A toy robot's right thigh links body and shin; each joint swings 90° back and clicks every 30°. Datum: hip axis at the middle of the thigh's top; distances inward toward the body, outward, down, in mm.

- Body wall: 8.8 bore, from 8.9 to 12.5 inward. Behind it is a round space, 11.6 across, to 16.2. The body parts into front and back halves through the hip axis, and the leg is laid in from behind before they close.
- Cradle for the inner end: 6.6 bore, 21.1 to 23.7 inward.
- Fixed ledge for end stops: 3.6 thick, level with the axis, its edge 5.2 in front; free between 15.7 and 21.
- Hip spring: its nose, 0.6 wide, presses from behind, 13.1 to 15.5 inward, 4.7 from the axis when free.
- Knee: 3 mm steel pin, parallel to the hip, 40.9 down the thigh, which leans 8.4° forward when standing. The shin leaves a 14 gap, centred 6.2 outward. A second spring presses from below, its nose free at 5.2 from the pin's axis.
- Holding torque: hip 200 N mm, knee 310 N mm against folding and 120 on its way back. Abuse: 0.34 N m.
- 60,000 a year.

The hip hangs on a slim stub, so the thigh is moulded in PA6, which is tough and runs dry in a plastic seat.

From the thigh inward, the stub is 8.6 mm in the wall's bore, then has a flange of 11 mm that keeps the leg from pulling out, then ends in a 6.4 mm journal in the cradle. Two bearings about 12 mm apart keep the leg from wobbling.

The flange's rim has four notches, 0.5 mm deep and 30° apart. They stop 0.3 mm short of the free spring's reach, so the click has no slack. Two lugs beside the flange meet the ledge at each end of the swing. At 0.34 N m a lug carries 340 / 6.6 = 52 N.

The knee's eye is 12 mm across and 13.6 mm wide, with its own four notches and a 3.2 mm bore. Shaft and eye would sink if solid, so the shaft is pocketed from behind and the eye from both ends. The mould opens front to back, and its rear half forms the shaft's pockets. Slides along the hip axis form the eye's ends, both sets of notches and the stub's inner end.

The model, in CadQuery:

```python
"""Right thigh, drawn as a left one and mirrored.

The origin is on the hip axis, y points back and z up; the thigh is drawn without its forward lean, so lugs and notches are turned by it.
HIP, KNEE and the names that end in _X are places on the body, with x from its middle.
"""

import math
import cadquery as cq

CORE_DRAFT = 0.55
LAND = 2.8  # the length of a bore's bearing face, which has no draft
RUN = 0.2  # play on the diameter where a pin, stub or ball turns in a moulding
LEAD_IN = 0.3
CLICKS = 4
CLICK_DEEP = 0.5
HIP_FLANK = 30
KNEE_FLANK = 42
HIP = (26.3, 0, 99)
KNEE = (32.5, -6, 58.5)
THIGH_LEAN = math.degrees(math.atan2(HIP[1] - KNEE[1], HIP[2] - KNEE[2]))
THIGH_DROP = math.hypot(HIP[1] - KNEE[1], HIP[2] - KNEE[2])
HIP_SWING = 90
KNEE_SWING = 90
PELVIS_X = 17.4
HIP_BALL = 17.2
STUB_D = 8.6
STUB_BORE = 3.6
FLANGE_D = 11
FLANGE_X = (10.6, 13.6)
THIGH_R, THIGH_GROOVE, THIGH_RIB, THIGH_RIBS, THIGH_START = 7.4, 0.6, 4.9, 5, 7.6
EYE_R, EYE_HALF, EYE_POCKET, EYE_WEB = 6, 6.8, (2.9, 4.3), 2.6  # the knee's eye, and the radii of the pockets in its ends
CAM_X, CAM_R, LEDGE_T, CRADLE_X, JOURNAL_D = 5.4, 5, 3.6, (2.6, 5.2), 6.4  # x on the body
STOP_LUG = [(-8, -LEDGE_T / 2), (-6.6, -4.8), (-2.4, -4.2), (-2.4, -LEDGE_T / 2)]
KNEE_PIN = (3, 20, 5, 1)


def prism(start, end, shape, taper=0):
    """An outline of (y, z) extruded from start to end along x, narrowing by taper degrees."""
    return cq.Workplane("YZ", origin=(start, 0, 0)).polyline(shape).close().extrude(end - start, taper=taper)


def turned(profile, z=0):
    """A profile of (radius, place along x) revolved about the x direction at height z."""
    points = [(s, r) for r, s in profile]
    return cq.Workplane("XY", origin=(0, 0, z)).polyline(points).close().revolve(360, (0, 0, 0), (1, 0, 0))


def flanks(tip, half, long, flank):
    """A nose or notch that points to -y, as y, z."""
    wide = half + long * math.tan(math.radians(flank))
    return [(tip, -half), (tip + long, -wide), (tip + long, wide), (tip, half)]


def core_pocket(half, top, bottom, deep):
    """A round-bottomed pocket in the back of a ribbed limb, which lies down the z axis."""
    long = bottom - top
    base = cq.Workplane("XY", origin=(0, 0, -bottom - 1))
    mouth = (
        cq.Workplane("XZ", origin=(0, 10, -(top + bottom) / 2))
        .rect(2 * half + 0.4, long + 0.4)
        .extrude(20, taper=1.2)
    )
    return (
        base.circle(deep).extrude(long + 2)
        .union(base.box(20, 10, long + 2, centered=(True, False, False), combine=False))
        .intersect(mouth)
    )


THIGH_OUT = KNEE[0] - HIP[0]
THIGH_LONG = math.hypot(THIGH_OUT, THIGH_DROP)
THIGH_SPLAY = -math.degrees(math.atan2(THIGH_OUT, THIGH_DROP))


def splayed(body):
    return body.rotate((0, 0, 0), (0, 1, 0), THIGH_SPLAY)


def thigh_cores():
    """Pockets in the thigh's back."""
    hip = cq.Workplane("XY").polyline([(0, -6), (3, -5.3), (5.3, -3), (6, 0), (6.2, 10), (0, 10)]).close().revolve(360, (0, 0, 0), (0, 1, 0))
    shaft = [core_pocket(4.6, 7.8, 14.6, 4.8), core_pocket(4.6, 16.2, 23, 4.8), core_pocket(4.6, 24.6, 31.4, 4.8), core_pocket(3.2, 32.6, THIGH_LONG - EYE_R, 3.4)]
    return [hip, *(splayed(pocket) for pocket in shaft)]


def thigh_bores():
    """The core hole of the stub, and the bore of the knee's eye."""
    r, end = (KNEE_PIN[0] + RUN) / 2, THIGH_OUT + EYE_HALF
    eye = turned([(0, -10), (r + 0.19, -10), (r, end - LAND), (r, end - 0.4), (r + LEAD_IN, end), (0, end)], -THIGH_DROP)
    wide = (STUB_BORE + 0.3) / 2
    narrow = wide - (25 - 7.8) * math.tan(math.radians(CORE_DRAFT))
    return [turned([(0, -25), (wide, -25), (narrow, -7.8), (0, -7.8)]), eye]


def notches(radius, flank, start, end, first, step):
    """Those of a click, from start to end along x, deeper by the draft toward the end; first is in degrees from the back, upward."""
    grow = abs(end - start) * math.tan(math.radians(CORE_DRAFT))
    half = 0.35 + grow * math.tan(math.radians(45 - flank / 2))
    notch = prism(end, start, flanks(radius - CLICK_DEEP - grow, half, 1 + 2 * grow, flank), CORE_DRAFT)
    return [notch.rotate((0, 0, 0), (1, 0, 0), THIGH_LEAN + first + step * k) for k in range(CLICKS)]


def make_left_thigh():
    ribs = [(r, -THIGH_START - THIGH_RIB * k - s) for k in range(THIGH_RIBS) for r, s in ((THIGH_R - THIGH_GROOVE, 0), (THIGH_R - THIGH_GROOVE, 0.7), (THIGH_R, 1.3), (THIGH_R, THIGH_RIB - 0.6))]
    inner, outer, wall = FLANGE_X[0] - HIP[0], FLANGE_X[1] - HIP[0], PELVIS_X + 0.2 - HIP[0]
    limb = (
        cq.Workplane("XZ")
        .polyline([(0, -3), (THIGH_R - THIGH_GROOVE, -3), *ribs[1:], (5.4, 6 - THIGH_LONG), (3.8, 2 - THIGH_LONG), (0, 2 - THIGH_LONG)])
        .close()
        .revolve(360, (0, 0, 0), (0, 1, 0))
    )
    thigh = splayed(limb).union(cq.Workplane("YZ").sphere(HIP_BALL / 2))

    # Stub with its notched flange, stop lugs and journal
    cam, journal = CAM_X - HIP[0], CRADLE_X[0] + 0.1 - HIP[0]
    thigh = thigh.union(turned([
        (0, journal), (JOURNAL_D / 2 - LEAD_IN, journal), (JOURNAL_D / 2, journal + LEAD_IN), (JOURNAL_D / 2, cam),
        (CAM_R - 0.06, cam), (CAM_R, inner), (FLANGE_D / 2, inner), (FLANGE_D / 2, outer - 0.1),
        (STUB_D / 2, outer), (STUB_D / 2, wall), (4.7, wall + 0.05), (6, wall + 3.4), (0, wall + 3.4),
    ]))
    for lug in (STOP_LUG, [(-z, -y) for y, z in STOP_LUG]):
        thigh = thigh.union(prism(inner, cam, lug, CORE_DRAFT).rotate((0, 0, 0), (1, 0, 0), THIGH_LEAN))
    for notch in notches(FLANGE_D / 2, HIP_FLANK, outer + 0.05, inner - 0.05, 0, -HIP_SWING / (CLICKS - 1)):
        thigh = thigh.cut(notch)

    # Eye of the knee, notched, and hollowed from each end
    ends, (hub, rim) = [(0, EYE_HALF), (EYE_R - 0.4, EYE_HALF), (EYE_R - 0.07, EYE_HALF - 0.3), (EYE_R, 0)], EYE_POCKET
    thigh = thigh.union(turned([(r, THIGH_OUT + x) for r, x in ends] + [(r, THIGH_OUT - x) for r, x in ends[-2::-1]], -THIGH_DROP))
    for way in (1, -1):
        floor, mouth = THIGH_OUT + way * EYE_WEB / 2, THIGH_OUT + way * EYE_HALF
        thigh = thigh.cut(turned([(hub + 0.06, floor), (rim - 0.06, floor), (rim, mouth), (hub, mouth)], -THIGH_DROP))
        for notch in notches(EYE_R, KNEE_FLANK, THIGH_OUT, mouth, -90, KNEE_SWING / (CLICKS - 1)):
            thigh = thigh.cut(notch.translate((0, 0, -THIGH_DROP)))

    for core in thigh_cores() + thigh_bores():
        thigh = thigh.cut(core)
    return thigh


result = make_left_thigh().mirror("YZ")
```
